- Closes the open side of a 140 mm driven wheel with its motor inside, turns with it, and carries one of its two bearings.
- Datum: the hub's open face, z positive into the hub.
- Hub: 116 mm outside, 100 mm bore, six M4 threads on a 108 mm circle.
- Bearing 6002 (15 × 32 × 9), from z = -1 to 8. Its outer ring turns with the wheel; the inner ring stands on a fixed axle of 15 mm.
- An encoder ring, 40 mm bore and 6 mm wide, must be carried from z = 2 to 8.
- Fixed motor windings start at z = 4, between radius 30 and 42.
- A rubber axle seal runs on the outside, at z = -3, between radius 10.5 and 12.
- Radial load on the bearing: up to 370 N (150 from weight, 220 from a 100 N side push at the tyre).
- Indoors, wet floors. 2,000 a year.

The bearing has to run true to the hub, so this is a turned piece of aluminium 6061-T6. A spigot of 99.94 mm centres it in the 100 mm bore, and spigot and bearing seat should be cut in one clamping.

The outer ring turns under load and would creep in a loose seat. The seat is therefore 31.99 mm, 0.01 tight, and holds the ring over nearly its full 9 mm. That fit alone isn't enough: a ring at its lower limit, 31.989 mm, is loose from the start, and aluminium outgrows steel by 0.00037 mm per degree on this diameter, so a wheel that its motor warms by 27 degrees has lost the full 0.01. So the outer ring is also set in its seat with medium-strength bearing retaining compound, in a thin coat that stays clear of the balls. To change the bearing, the cover is warmed first. A recess of 24 mm, 0.5 deep, keeps the shoulder off the standing inner ring.

The boss round the seat is 39.94 mm outside, so it also carries the encoder ring. The rim is 3 mm thick. Inside the spigot the web grows to 5 mm, which leaves 2 mm to the windings. The axle passes through a 16 mm hole, and the flat face round it is the seal's track. Six 4.5 mm holes take the M4 screws.

The model, in OpenSCAD:

```openscad
// Hub cover. z = 0 is its outer face; the hub's open face, the brief's datum, lies at z = 3.

$fn = 192;
eps = 0.01;

CLEAR_M4 = 4.5;

HUB_D = 116;
COVER = 3;
HUB_BORE = 100;
BEARING_D = 32;
BEARING_WIDTH = 9;
BEARING_FIT = 0.01;  // tight; the outer ring is also set with retaining compound
COVER_BEARING = 2;
COVER_WEB = 5;
COVER_BOSS_D = 40;
COVER_HOLES_R = 54;
COVER_HOLES_COUNT = 6;

// The half section (radius, height): down the outside from the bearing's side, then back up the bore.
module cover_profile() {
    top = COVER_BEARING + BEARING_WIDTH;
    boss = COVER_BOSS_D / 2 - 0.03;
    spigot = HUB_BORE / 2 - 0.03;
    seat = (BEARING_D - BEARING_FIT) / 2;

    polygon([
        // outside
        [boss - 0.5, top],
        [boss, top - 0.5],
        [boss, COVER_WEB],
        [spigot - 0.5, COVER_WEB],
        [spigot, COVER_WEB - 0.5],
        [spigot, COVER],
        [HUB_D / 2, COVER],
        [HUB_D / 2, 0],
        // inside
        [8, 0],
        [8, COVER_BEARING - 0.5],
        [12, COVER_BEARING - 0.5],
        [12, COVER_BEARING],
        [seat, COVER_BEARING],
        [seat, top - 0.5],
        [seat + 0.5, top]
    ]);
}

module cover_holes() {
    for (k = [0 : COVER_HOLES_COUNT - 1])
        rotate([0, 0, 360 * k / COVER_HOLES_COUNT])
            translate([COVER_HOLES_R, 0, -eps])
                cylinder(d = CLEAR_M4, h = COVER + 2 * eps);
}

module cover() {
    difference() {
        rotate_extrude() cover_profile();
        cover_holes();
    }
}

cover();
```
